An airspeed probe stands out from the nose of a survey aircraft, and needs a holder that fixes it on the axis. Datum: the flat on the nose tip, positive forward.

- Nose: plastic, with a 10.4 hole through a wall 9.5 thick. The flat reaches 7.4 below the hole's centre and further elsewhere.
- Behind the wall: room for a thin M10 x 1 nut, 5 high, and for hoses beyond.
- Probe: a straight tube of 6 mm, from 30 behind the flat to 98.5 ahead of it. Its small side holes, 72 ahead, must stay open and well clear of the holder.
- A knock of 20 N sideways at the probe's tip must not bend the holder.
- Rain, sun, 45 °C. Yearly need: 200.

The hole and nut ask for an M10 x 1 stud with a shoulder. The stud is 17 long: 9.5 of wall, 5 of nut and 2.5 to spare. The shoulder is 14 across, since the flat reaches only 7.4 down. Under it a relief of 8.4 x 2.5 lets the thread run out, so the shoulder seats squarely.

The relief is the weakest place. With the 6.1 bore it has a section modulus of 42 mm³, and 20 N at up to 101 gives 48 MPa. Aluminium 6061-T6 yields near 275, so it stays straight; a plastic stud with this wall would not be safe.

The bore runs right through, 44 long, and holds the tube in a thin bond. The body reaches 27 forward to steady the probe, far short of the side holes, and its last 8 mm taper to 10. Everything is round on one axis, so it is turned, then anodised.

CAD program (build123d, mm):

```python
"""Probe mount."""

from build123d import *

PROBE_MOUNT_D = 14
PROBE_MOUNT_L = 27
PROBE_THREAD = 10
PROBE_STUD = 17
PROBE_TAPER = (10, 8)
PROBE_RELIEF = (8.4, 2.5)
PROBE_CHAMFER = 0.7
PROBE_BORE = 6.1

with BuildPart() as mount:
    with BuildSketch(Plane.XZ):
        r, stud, bore, neck = PROBE_MOUNT_D / 2, PROBE_THREAD / 2, PROBE_BORE / 2, PROBE_RELIEF[0] / 2
        Polygon((bore, -PROBE_STUD), (stud - PROBE_CHAMFER, -PROBE_STUD), (stud, PROBE_CHAMFER - PROBE_STUD), (stud, -PROBE_RELIEF[1]), (neck, -PROBE_RELIEF[1]), (neck, 0),
                (r, 0), (r, PROBE_MOUNT_L - PROBE_TAPER[1]), (PROBE_TAPER[0] / 2, PROBE_MOUNT_L), (bore, PROBE_MOUNT_L), align=None)
    revolve(axis=Axis.Z)

result = mount.part
```
